- Carries three electronic units inside a drone's sealed body and leads their heat away.
- Datum: body centre, x aft, y sideways.
- Units on top: computer 62 × 56 mm at x = −79, 6 W; radio 46 × 44 mm at x = 80, 4 W; flight controller 80 × 44 mm at x = 0 on soft pads. Computer and radio have M3 threads below at y = ±16.
- Supports, all level: four solid metal posts, 14 mm across, M4, at (±93, ±49), which are the way out for the heat; four M3 spacers at (±32, ±27).
- It must lift out, with its units, through a hatch 220 × 128 mm with 20 mm corners, centred at x = −2.
- Leads climb past its long sides from the board below.
- Imbalance of the rotors shakes the body at up to 67 Hz.
- 120 needed each year.

Heat and stiffness both ask for metal, and every interface is flat, so this is a laser-cut plate of 1.5 mm 6061-T6, anodised.

The middle is a strip 216 × 68 mm, just wider than the 56 mm computer, which leaves room for the leads at its sides. Only the ends widen, to 114 mm, to reach the posts. The 8 mm corners and the 216 mm length let it out through the hatch, once it is shifted about 1 mm aft to clear the hatch's front corners.

The computer's 6 W splits over two arms. Each takes 3 W over some 14 mm of a 27 × 1.5 mm section, which costs about 6 K. Thermal paste under the units and on the posts closes the path.

Eight supports keep the free spans short, so the shelf's own frequency should lie well above 67 Hz; a shake test has to confirm it. Holes are 3.4 mm for M3 and 4.5 mm for M4.

The model, in build123d:

```python
"""Avionics shelf."""

from build123d import *

def square(x, y):
    """Four places, symmetric about both axes."""
    return [(sx * x, sy * y) for sx, sy in CORNERS]


CORNERS = ((-1, -1), (1, -1), (1, 1), (-1, 1))
CLEAR = {2.5: 2.9, 3: 3.4, 4: 4.5}
DECK_T = 1.5
BOARD_SCREWS = square(32, 27)
SHELF, SHELF_X, SHELF_T, SHELF_R = (216, 68), -3, DECK_T, 8
SHELF_POST_X = 93
SHELF_POST_Y = 49
SHELF_POSTS = square(SHELF_POST_X, SHELF_POST_Y)
COMPUTER_X = -79
RADIO_X = 80
UNIT_SCREW_Y = 16
UNIT_HOLES = [(x, y) for x in (COMPUTER_X, RADIO_X) for y in (-UNIT_SCREW_Y, UNIT_SCREW_Y)]
HANGING = (Align.CENTER, Align.CENTER, Align.MAX)


def bore(d, depth):
    """A hole from each current location down its z."""
    Cylinder(d / 2, depth, align=HANGING, mode=Mode.SUBTRACT)


SHELF_DRILLING = {CLEAR[3]: BOARD_SCREWS + UNIT_HOLES, CLEAR[4]: SHELF_POSTS}


def shelf_outline():
    """A strip under the three units, with an arm out to each post."""
    inner = SHELF_POST_X - SHELF_R - 1
    with BuildSketch() as outline:
        with Locations((SHELF_X, 0)):
            Rectangle(*SHELF)
        for side in (-1, 1):
            end = SHELF_X + side * SHELF[0] / 2
            with Locations(((side * inner + end) / 2, 0)):
                Rectangle(abs(end) - inner, 2 * (SHELF_POST_Y + SHELF_R))
        fillet(outline.vertices(), SHELF_R)
    return outline.sketch


outline = shelf_outline()
thickness = SHELF_T
drilling = SHELF_DRILLING

with BuildPart() as part:
    extrude(outline, thickness, dir=(0, 0, 1))
    for d, places in drilling.items():
        with Locations(*[(x, y, thickness) for x, y in places]):
            bore(d, thickness)

result = part.part
```
